This housing sits on the flat front of a welding head's grip, under the welder's gloved finger, where it keeps the trigger button in and holds the switch board down. With the button's axis and the grip's face as datum, four M2 threads lie 5 mm to either side, two of them 14.3 mm towards the barrel and two 11.2 mm towards the foot; the board, 18.6 × 13.6 × 0.8 mm, lies on the face from 11.8 mm on the barrel side to 6.8 mm on the other, with a 3.5 mm high switch on the axis and two soldered leads 9 mm towards the barrel that need room above it. The button has a 12 mm square flange whose top must stop 7.8 mm from the face, and an 11 × 10 mm key that passes outward to 12.5 mm and travels 1.3 mm inward. Dust and spatter are usual, and the yearly number is 1,500.

All the rooms open towards the grip and get smaller outward, so one set-up from below mills them. Their corners have radii of 1.6 and 2.1 mm for ordinary small cutters. I take aluminium 6061-T6, anodised, which spatter does not melt through as it could a thin plastic shell.

- **Board:** its pocket is as deep as the board is thick, 0.8 mm. A ledge of about 0.7 mm round the edge holds it on the grip without any screws of its own.
- **Leads:** a further 2 mm of depth clears the solder joints.
- **Button:** the flange slides in a 12.2 mm square. The opening above is 11.2 × 10.2 mm, so a 1.2 mm lip catches the flange and sets its rest position.
- **Outside:** the base is 31 × 20 mm and 4 mm thick, enough to sink the M2 heads below the finger. Only the boss round the button rises to 9 mm, so the key stands 3.5 mm proud and is still 2.2 mm proud when pressed.

CAD program (build123d, mm):

```python
"""Trigger housing."""

from collections import namedtuple
from math import radians, tan
from build123d import *

INSERT_D = 5
BASE_T = 4
TRIGGER_H = 9
TRIGGER_WALL = 1.2
TRIGGER_AT = [(x, y) for x in (-14.3, 11.2) for y in (-5, 5)]
BOARD_T = 0.8
Z = Vector(0, 0, 1)
PITCH = {2: 0.4, 2.5: 0.45, 3: 0.5, 4: 0.7, INSERT_D: 0.5, 6: 1}
Outline = namedtuple("Outline", "plane corners start end")  # corners (a, b, radius), extruded from start to end
Holes = namedtuple("Holes", "spots way d depth kind", defaults=["drill"])  # drill, flat, bore, ream, tap, flat tap, sink


def box(a0, a1, b0, b1, radius=0):
    return [(a0, b0, radius), (a1, b0, radius), (a1, b1, radius), (a0, b1, radius)]


def sketch_of(outline):
    with BuildSketch(outline.plane.offset(outline.start), mode=Mode.PRIVATE) as sketch:
        Polygon(*[c[:2] for c in outline.corners], align=None)
        for a, b, radius in outline.corners:
            if radius:
                fillet(sketch.vertices().sort_by_distance((a, b, 0))[0], radius)
    return sketch.sketch


def pad(outline, mode=Mode.ADD):
    extrude(sketch_of(outline), outline.end - outline.start, dir=outline.plane.z_dir, mode=mode)


def cut(*outlines):
    for outline in outlines:
        pad(outline, Mode.SUBTRACT)


def spin(points, plane=Plane.XY, mode=Mode.ADD):
    """Revolves (x, diameter) points about the plane's x axis."""
    with BuildSketch(plane, mode=Mode.PRIVATE) as sketch:
        Polygon(*[(x, d / 2) for x, d in points], align=None)
    revolve(sketch.sketch, Axis(plane.origin, plane.x_dir), mode=mode)


def pilot(holes):
    """Diameter and depth of the drill that goes before a tap or reamer."""
    if "tap" in holes.kind:
        return holes.d - PITCH[holes.d], holes.depth + 1.8 * PITCH[holes.d]
    if holes.kind == "ream":
        return round(holes.d - 0.2, 1), holes.depth + 0.6
    return holes.d, holes.depth


def drill(*groups):
    for holes in groups:
        core, deep = pilot(holes)
        point = 0 if holes.kind in ("flat", "flat tap", "bore") else core / 2 * tan(radians(20))
        mouth = [(0, holes.d), (holes.depth, holes.d)]
        if holes.kind == "sink":
            mouth = [(0, holes.d + 2.3), (1.15, holes.d), (deep, holes.d)]
        steps = mouth + ([(holes.depth, core), (deep, core)] if core < holes.d else [])
        for p in holes.spots:
            plane = Plane(p, x_dir=holes.way, z_dir=Plane(p, z_dir=holes.way).x_dir)
            spin([(0, 0), *steps, (deep + point, 0)], plane, Mode.SUBTRACT)


TRIGGER_BASE = Outline(Plane.XY, box(-17, 14, -10, 10, 2), 0, BASE_T)
TRIGGER_BOSS, BOSS_TAPER = Outline(Plane.XY, box(-8.1, 8.1, -8.1, 8.1, 3), BASE_T, TRIGGER_H), 10
TRIGGER_ROOMS = {
    "board": Outline(Plane.XY, box(-12, 7, -7, 7, 1.6), 0, BOARD_T),
    "wires": Outline(Plane.XY, box(-11.2, 0, -6.1, 6.1, 1.6), 0, 2.8),
    "button flange": Outline(Plane.XY, box(-6.1, 6.1, -6.1, 6.1, 1.6), 0, TRIGGER_H - TRIGGER_WALL),
    "button": Outline(Plane.XY, box(-5.6, 5.6, -5.1, 5.1, 2.1), 0, TRIGGER_H)}
TRIGGER_HOLES = {"screws": Holes([(x, y, BASE_T) for x, y in TRIGGER_AT], -Z, 2.2, BASE_T + 0.5, "sink")}

with BuildPart() as housing:
    pad(TRIGGER_BASE)
    chamfer(housing.faces().sort_by(Axis.Z)[-1].edges(), 0.5)
    with BuildSketch(Plane.XY.offset(BASE_T)):
        half, _, radius = TRIGGER_BOSS.corners[2]
        RectangleRounded(2 * half, 2 * half, radius)
    extrude(amount=TRIGGER_H - BASE_T, taper=BOSS_TAPER)
    cut(*TRIGGER_ROOMS.values())
    drill(*TRIGGER_HOLES.values())

result = housing.part
```
